The lever valve for a truck's outriggers, 19 kg, has to be mounted on the side of an outrigger sleeve. Its base is 90 x 460 mm and 12 mm thick, with two holes for M10 screws 424 mm apart; the sleeve's face is 200 mm high and its wall 9 mm thick, and a beam slides inside with only 1 mm of clearance, so nothing may come through. The mounting must stand road shocks and salt, the valve must come off for service, and ten are needed a year.

Screws cannot go into the sleeve itself: a point that came through would score the beam. I give them their own metal, a 15 mm plate welded to the sleeve's face.

The two M10 threads are 424 mm apart to suit the valve. A 25 mm screw passes the 12 mm base and enters 13 mm, more than its own diameter, and still ends 2 mm short of the sleeve.

At 90 x 470 mm the pad backs the whole base and leaves 23 mm from each thread's centre to the end. It is laser-cut from S355, which welds readily to the sleeve, then drilled and tapped. The corners have a 10 mm radius.

The model, in CadQuery:

```python
"""Valve pad."""

import cadquery as cq


def both(size):
    return -size, size


def make_valve_pad():
    pad = cq.Workplane("XY").rect(90, 470).extrude(15).edges("|Z").fillet(10)
    holes = (
        cq.Workplane("XY")
        .pushPoints([(0, y) for y in both(212)])
        .circle(10 / 2)
        .extrude(15)
    )
    return pad.cut(holes)


result = make_valve_pad()
```
